A one-piece bearing ring is filled with rollers through a radial hole from its bore. This part closes the hole and carries the raceway across it.

All radii are from the ring's axis. The hole is 4.5 mm, reamed. It opens inward onto a flat seat at 19.6 mm radius, 9.2 mm wide, whose end wall stands 2.52 mm to the front of the hole's axis. Outward it meets a 90° V raceway for 3 mm crossed rollers, centred on 26 mm radius and on the hole's axis; the land beside it is at 25.7 mm. A hardened 2 m6 pin, parallel to the ring's axis, crosses the hole's centre at 21.5 mm.

The worst roller presses with 260 N at 45°. Rollers must feel no step. A flexing tube works inside the ring, so keep outside 18 mm radius. Grease all round; 5,000 a year.

Rollers run over it, so it is 100Cr6 like any raceway, turned and then hardened. The body is ground to 4.49 mm, for 0.01 mm of play in the hole.

A 6 mm head, 1 mm thick, stops on the flat seat and ends at 18.6 mm radius, clear of the tube. One side of the head is cut flat 2.5 mm from the axis. With 0.02 mm to the seat's end wall, that flat keeps the V in line with the raceway. A 4.2 mm neck under the head lets it seat squarely.

The V is milled first, then ground with the plug pinned in its ring, so the raceway has no step. The plug's end stays 0.1 mm below the land.

The pin holds against inward thrust: 260 × cos 45° = 184 N, or 59 MPa on a single 3.14 mm² section. About 1.1 mm of steel remains between pin hole and raceway relief.

The part in build123d (millimetres):

```python
"""Loading plug. It lies as in the bearing ring, and its end carries the raceway across the loading hole.

The ring's axis is Z, with the front toward +Z; the hole's axis runs along +X at z = 6.4.
"""

import math
from build123d import *

LEAD_IN = 0.3
PILOT_PLAY = 0.01  # H6/g5, between the plug's body and its hole
ROLLER_D = 3
ROLLER_CIRCLE, ROLLER_Z = 52, 6.4  # diameter of the circle through the rollers' middles, and its z
RELIEF = 0.8
VEE = ROLLER_D / math.sqrt(2)  # from the rollers' middle to the apex of each V
PLUG_D = 4.5
PLUG_SEAT = 19.6
PLUG_END = 25.6
PLUG_HEAD_D, PLUG_HEAD, PLUG_FLAT = 6, 1, 2.5  # the head's flat lies against the end of that seat and clocks the V
PLUG_NECK_D, PLUG_NECK = 4.2, 0.5  # relief under the head
PLUG_RELIEF_ANGLE = 60
PLUG_RELIEF_DEPTH = RELIEF / 2 / math.tan(math.radians(PLUG_RELIEF_ANGLE / 2))
PIN_D = 2
PIN_R = 21.5


def corners(sketch, *points):
    """The vertices of a section that lie at these (x, y): radius from the ring's axis, distance from the plug's."""
    return [v for v in sketch.vertices() if any(math.dist((v.X, v.Y), p) < 1e-4 for p in points)]


with BuildPart() as plug:
    with BuildSketch(Plane.XY.offset(ROLLER_Z)) as section:
        back, body_r, neck_end = PLUG_SEAT - PLUG_HEAD, (PLUG_D - PILOT_PLAY) / 2, PLUG_SEAT + PLUG_NECK
        Polygon((back, 0), (PLUG_END, 0), (PLUG_END, body_r), (neck_end, body_r), (neck_end, PLUG_NECK_D / 2), (PLUG_SEAT, PLUG_NECK_D / 2),
                (PLUG_SEAT, PLUG_HEAD_D / 2), (back, PLUG_HEAD_D / 2), align=None)
        chamfer(corners(section, (PLUG_END, body_r)), LEAD_IN)
    revolve(axis=Axis((0, 0, ROLLER_Z), (1, 0, 0)))
    split(bisect_by=Plane.XY.offset(ROLLER_Z + PLUG_FLAT), keep=Keep.BOTTOM)
    with BuildSketch(Plane.XZ):
        with Locations((ROLLER_CIRCLE / 2, ROLLER_Z)):
            Rectangle(ROLLER_D, ROLLER_D, rotation=45)
            foot = RELIEF / 2 - VEE
            Polygon((foot, RELIEF / 2), (foot - PLUG_RELIEF_DEPTH, 0), (foot, -RELIEF / 2), align=None)
    revolve(axis=Axis.Z, mode=Mode.SUBTRACT)
    with Locations((PIN_R, 0, ROLLER_Z)):
        Hole(PIN_D / 2)

result = plug.part
```
